A rubber track is kept tight by a spring on a threaded rod, between two upright plates. A cross block at each end of the spring holds it; both ends should use the same part.

- The plates are 6 mm thick, with inner faces 80 mm apart. Behind the rear block, the idler's sliding block, 79.6 mm wide, runs between them and must not be pinched. Each block is held through them by two M8 x 20 screws a side, 22 mm apart vertically, centred on the rod.
- The M12 rod passes through the block's middle, square to it, and must slide freely.
- A spring seat 70 mm across, or a washer, bears on the block round the rod.
- Highest push, when the track rides over a stone: 8.8 kN.
- The front block's middle is 195 mm behind and 28 mm below the axis of a sprocket, 346 mm in diameter, that turns in line with it.
- Wet and muddy. Yearly need: 160.

The block is a short beam between two plates, so a length of flat bar does it: 25 x 40 in 6061-T6, sawn a little long, milled square at both ends to 80 mm, within 0.1 mm, then drilled, tapped and anodised. The ends set the plates' gap, in which the sliding block has only 0.4 mm of play; a saw cut can be half a millimetre out. The other four faces need no milling.

Taken as a beam loaded in the middle, it sees 8,800 x 80 / 4 = 176 N m. At the rod's hole 27 mm of its height remain, which gives 27 x 25² / 6 = 2,810 mm³ and 63 MPa. The four M8 screws would carry 2.2 kN each in shear.

The 25 mm thickness leaves nearly 10 mm between the front block and the sprocket. A much thicker bar would touch it. The 40 mm height leaves 5 mm of metal outside each M8 thread.

The rod's hole is 13 mm, so the M12 rod slides without rubbing its thread. The M8 threads are 18 deep; the screws use 14. Their drilled ends stop 11.5 mm short of the rod's hole. The block is symmetrical, so it fits either end and either way round.

The part in build123d (millimetres):

```python
"""Tension anchor. The origin is the block's middle; x runs along the rod, y is up, and z crosses from plate to plate."""

from functools import cache
from build123d import *

BEAM_U = 40
ROD_HOLE = 13
ANCHOR = (25, 40)
ANCHOR_HOLES = 22
SIDES = (-1, 1)


def corners(dx, dy, at=(0, 0)):
    """A rectangular hole pattern; two holes if one pitch is 0."""
    return sorted({(at[0] + i * dx / 2, at[1] + j * dy / 2) for i in SIDES for j in SIDES})


def facing(origin, z_dir, x_dir=(1, 0, 0)):
    return Plane(origin, x_dir, z_dir).location


@cache
def make_tension_anchor():
    with BuildPart() as anchor:
        Box(*ANCHOR, 2 * BEAM_U)
        with Locations(Plane.YZ):
            Hole(ROD_HOLE / 2)
        with Locations(*[facing((0, y, s * BEAM_U), (0, 0, s)) for s in SIDES for _, y in corners(0, ANCHOR_HOLES)]):
            Hole(8 / 2, 18)  # M8
            Hole(6.8 / 2, 22)
    return anchor.part


result = make_tension_anchor()
```
